- One pole of a removable 3.7 V drone battery. Two per battery, 400,000 a year.
- It sits on a plastic wall 1.2 mm thick at its foot and 0.9 mm at its top, in a pocket 6.6 mm wide. Depths count from the lid, which closes onto the wall's top. A notch in that top, 5.8 mm wide and 0.42 mm deep, makes room for the contact.
- Front: a sprung leaf 4.8 mm wide presses with 1.8 N, 10.8 mm down, and wipes the surface each time the battery goes in.
- Back: the cell's lead, 1.4 mm over its insulation, is soldered on 7.1 mm down, and the charger's, 0.6 mm over its insulation, 2.0 mm down.
- Current: 11.5 A at peak.
- It must stay in place without screws or glue.

The current has to get from the front of a wall to its back, so the simplest contact is a strip folded over the top. It is stamped and bent from 0.3 mm brass, which conducts well, solders easily and forms cleanly. A gold finish keeps the wiped face from tarnishing.

The strip is 5.6 mm wide, which covers the 4.8 mm leaf with 0.4 mm to spare on each side. The front leg is 12.5 mm long, so it runs 1.7 mm past the point of contact. The back leg is 8 mm, just enough for the joint of the cell's lead.

Its section is 5.6 x 0.3 = 1.7 mm². Over some 20 mm of path that is about 0.7 mΩ, so 11.5 A loses only 8 mV.

The legs stand 1.2 mm apart and straddle the wall. The wall takes the leaf's push, the notch keeps the clip from shifting sideways, and the lid keeps it from lifting.

The part in build123d (millimetres):

```python
"""Battery contact. z runs up, and the lid's underside, from which depths count, is at LID_Z = 24.7. The front faces -y, and x = 0 is the strip's middle."""

from build123d import *

SEAM = 0.15
FLOOR_Z = 25.6
SEAM_Y = -13.0
BATTERY_OVERRUN = 0.4  # how far the battery can be pushed in beyond its normal place
BATTERY_Y = SEAM_Y + BATTERY_OVERRUN + 0.3
LID_T = 0.75
LID_Z = FLOOR_Z - SEAM - LID_T
CLIP_WALL, CLIP_W, CLIP_L, CLIP_TAIL, CLIP_T = 1.2, 5.6, 12.5, 8.0, 0.3
POLE_SINK = 1.6
POLE_Y = BATTERY_Y + POLE_SINK


def clip_corners():
    front, back, top = POLE_Y - CLIP_T / 2, POLE_Y + CLIP_WALL + CLIP_T / 2, LID_Z - CLIP_T / 2
    return [(front, LID_Z - CLIP_L), (front, top), (back, top), (back, LID_Z - CLIP_TAIL)]


corners = clip_corners()
radius = CLIP_T
thickness = CLIP_T
width = CLIP_W

with BuildPart() as strip:
    with BuildSketch(Plane.YZ):
        with BuildLine():
            FilletPolyline(*corners, radius=radius + thickness / 2)
        trace(line_width=thickness)
    extrude(amount=width / 2, both=True)

result = strip.part
```
